- Fills the open corner between an axis's housing and the side of its motor adapter, so that nothing catches there and the outline is clean.
- Datum: the top of the mounting foot, z = 0. The corner is 27.5 mm long, from the adapter's side face to the housing's end, and 16 mm deep from the housing's wall.
- The adapter's top edge is at z = 86.5.
- The adapter's side has two M4 threads, 10 mm deep, at z = 50 and 70, each 7.5 mm from the housing's wall.
- An M6 foot bolt lies directly below. Its hex key needs 35 mm free above the foot.
- No load beyond knocks. 300 a year.

Nothing loads this piece, so its neighbours and the foot bolt decide it. It is a plain aluminium block, 27.5 × 16 mm in plan like the corner. It ends level with the adapter's top and stops 36 mm above the foot, which lets the key in. That makes it 50.5 mm high.

The only threads are in the adapter's side, so two holes run straight across the block's 27.5 mm. Each is counterbored 6 mm deep to sink the screw's 4 mm head below the outer face. An M4 × 30 then has 21.5 mm in the block and 8.5 mm in the adapter.

A bent sheet cover would be lighter, but needs flanges to reach those threads. A solid block is sawn, milled and drilled with stock cutters.

The part in build123d (millimetres):

```python
"""Cover block. Fills the corner beside the adapter.

Drawn with y up from its lower end, which lies 36 mm above the foot's top. MOTOR_Z, COVER_Z and COVER_SCREW_Z
are heights from the foot's underside, 10 mm below its top.
"""

from build123d import *

CLEARANCE = {2.5: 2.9, 3: 3.4, 4: 4.5, 5: 5.5, 6: 6.6}
COUNTERBORE = {3: 6, 4: 8, 5: 10, 6: 11}
LENGTH = 140
MOTOR_Z = 54
SIDE_T = 16
FLANGE = 85
SIDE_W = (LENGTH - FLANGE) / 2
COVER_Z = 46  # room for an ISO 2936 key over the foot hole
COVER_H = MOTOR_Z + FLANGE / 2 - COVER_Z
COVER_SCREW_Z = (60, 80)
COVER_SCREW_Y = 7.5
COVER_SINK = 6
BELOW = (Align.CENTER, Align.CENTER, Align.MAX)


def face(origin, normal):
    """The plane at origin whose z is the outward normal; its x is the piece's x (y on an end face)."""
    return Plane(origin, x_dir=(0, 1, 0) if normal[0] else (1, 0, 0), z_dir=normal)


def drill(d, depth, lead_in=0.0):
    """A hole down from each current location, with a chamfer at its mouth."""
    Cylinder(d / 2, depth, align=BELOW, mode=Mode.SUBTRACT)
    if lead_in:
        Cone(d / 2 - lead_in, d / 2 + lead_in, 2 * lead_in, align=BELOW, mode=Mode.SUBTRACT)


def counterbore(m, sink, depth, d=None):
    drill(CLEARANCE[m], depth)
    drill(d or COUNTERBORE[m], sink)


LEFT = (-1, 0, 0)


def side_block(high):
    """A block beside the adapter: its back is on z = 0, its lower end on y = 0."""
    Box(SIDE_W, high, SIDE_T, align=(Align.CENTER, Align.MIN, Align.MAX))


with BuildPart() as p:
    side_block(COVER_H)
    with Locations([face((-SIDE_W / 2, z - COVER_Z, -COVER_SCREW_Y), LEFT) for z in COVER_SCREW_Z]):
        counterbore(4, COVER_SINK, SIDE_W)

result = p.part
```
